The forearm of a robot is rolled by a small servo motor through a pair of spur gears. This is the gear on the motor.

Positions are in mm from the shaft's collar.

- Shaft: 14 diameter, ending at 19, with an M4 thread in its end; collar 17 diameter. Key 5 wide, from 3 to 17.
- Mating wheel: 60 teeth, module 1.5, 20°, at 67.5 centres, with its teeth from 10 to 24.
- The motor goes in with this gear already on it, through a 50 mm hole.
- Peak torque 2.1 N m, reversing; 3,400 rpm; in grease.
- Backlash matters, but the pair must never bind.
- 300 a year are needed.

The centres and the wheel set 30 teeth: 2 × 67.5 / 1.5 − 60. The tip diameter is then 48 mm, which passes the 50 mm hole with 1 mm to spare all round.

The teeth are 14 mm wide, like the wheel's. A 26 mm hub, 10 mm long, brings them into its plane and rests on the collar. Over the keyway the hub keeps 3.7 mm of wall. The part is 24 mm long, 5 mm more than the shaft, so a washer under the M4 screw can clamp it against the collar.

At peak the tooth force is only 2.1 / 0.0225 = 93 N, so wear decides the material: 16MnCr5, hobbed and case hardened. The flanks are not ground afterwards. Each tooth is cut 0.075 mm thin so that distortion can't make the pair bind, and the bore is ground true to the pitch circle.

The model, in build123d:

```python
"""A4 pinion."""

import math
from dataclasses import dataclass
from build123d import *

LEAD = 0.5
ON_BASE = (Align.CENTER, Align.CENTER, Align.MIN)


def ring(circle, count, first=0):
    """Places on a screw circle."""
    return tuple(polar(circle / 2, first + 360 * k / count) for k in range(count))


def polar(radius, angle):
    return radius * math.cos(math.radians(angle)), radius * math.sin(math.radians(angle))


def spun(profile):
    """The solid of a half section (radius, height) about Z."""
    with BuildPart() as p:
        with BuildSketch(Plane.XZ):
            Polygon(*profile, align=None)
        revolve(axis=Axis.Z)
    return p.part


@dataclass(frozen=True)
class Frame:
    """An AC servo frame: flange, spigot, screw circle, shaft and key (IEC 60072 / DIN 6885)."""
    side: int
    flange: int
    spigot: int
    spigot_h: int
    circle: int
    screw: int
    shaft: int
    shaft_l: int
    collar: int
    collar_l: int
    key: int
    key_l: int
    key_z: int
    hub_keyway: float
    end_screw: int

    @property
    def holes(self):
        return ring(self.circle, 4, 45)


SMALL = Frame(60, 7, 50, 3, 70, 4, 14, 26, 17, 7, 5, 14, 17, 9.3, 4)
A4_GEARS = (1.5, 30, 60, 14)
BACKLASH = 0.05


def steps(start, *rows):
    """One side of a half section from (diameter, up to z) rows."""
    points = []
    for d, end in rows:
        points += [(d / 2, start), (d / 2, end)]
        start = end
    return points


def section(outside, inside, lead=LEAD):
    """The outside and the bore, both by rising z, with the outer corners of both broken by a lead-in."""
    loop = [*outside, *reversed(inside)]
    sides = [], []
    for k, (r, z) in enumerate(loop):
        a, b = Vector(loop[k - 1]) - Vector(r, z), Vector(loop[(k + 1) % len(loop)]) - Vector(r, z)
        sharp = r > 0 and b.cross(a).Z > 0 and abs(a.dot(b)) < 1e-6 and min(a.length, b.length) > 2.5 * lead
        sides[k >= len(outside)].extend([(r + v.X, z + v.Y) for v in (a.normalized() * lead, b.normalized() * lead)] if sharp else [(r, z)])
    return sides[0], sides[1][::-1]


def lathe(sides):
    return spun([*sides[0], *reversed(sides[1])])


def spur(module, teeth, backlash=BACKLASH, addendum=1.0, dedendum=1.25):
    """An involute outline, 20 degrees, with a tooth on +X."""
    pitch = module * teeth / 2
    base, tip, root = pitch * math.cos(math.radians(20)), pitch + addendum * module, pitch - dedendum * module
    involute = lambda r: math.tan(math.acos(min(base / r, 1))) - math.acos(min(base / r, 1))
    half = lambda r: math.degrees((math.pi / 2 - backlash) * module / (2 * pitch) + involute(pitch) - involute(r))
    start = max(base, root + 0.3 * module)
    with BuildSketch() as s:
        with BuildLine():
            for k in range(teeth):
                at, gap = 360 * k / teeth, 360 / teeth
                foot = min(half(start) + math.degrees(0.15 * module / root), 0.45 * gap)
                for side in (-1, 1):
                    Line(polar(root, at + side * foot), polar(start, at + side * half(start)))
                    ThreePointArc(*[polar(r, at + side * half(r)) for r in (start, (start + tip) / 2, tip)])
                ThreePointArc(*[polar(tip, at + side * half(tip)) for side in (-1, 0, 1)])
                Line(polar(root, at + foot), polar(root, at + gap - foot))
        make_face()
    return s.face()


def hob(module, teeth, z0, z1):
    """Cuts the teeth into the part that is being built."""
    with BuildSketch(Plane.XY.offset(z0)) as gaps:
        Circle(module * (teeth + 4) / 2)
        add(spur(module, teeth, addendum=1.02), mode=Mode.SUBTRACT)
    extrude(gaps.sketch, z1 - z0, mode=Mode.SUBTRACT)


def keyway(frame, z0, z1):
    """Broaches a hub's DIN 6885 keyway, toward +X."""
    with Locations((frame.hub_keyway / 2, 0, z0)):
        Box(frame.hub_keyway, frame.key + 0.02, z1 - z0, align=ON_BASE, mode=Mode.SUBTRACT)


def tip_d(module, teeth):
    return module * (teeth + 2)


A4_PINION_L = 24
A4_PINION = section(steps(0, (26, A4_PINION_L - A4_GEARS[3]), (tip_d(*A4_GEARS[:2]), A4_PINION_L)), steps(0, (SMALL.shaft, A4_PINION_L)))


def pinion(sides, module, teeth, width, frame, key_l, run_out=None):
    length = sides[0][-1][1]
    with BuildPart() as p:
        add(lathe(sides))
        hob(module, teeth, length - width, length)
        if run_out:
            with Locations((0, 0, key_l)):
                Cylinder(run_out[0] / 2, run_out[1], align=ON_BASE, mode=Mode.SUBTRACT)
        keyway(frame, 0, key_l)
    return p.part


result = pinion(A4_PINION, *A4_GEARS[:2], A4_GEARS[3], SMALL, A4_PINION_L)
```
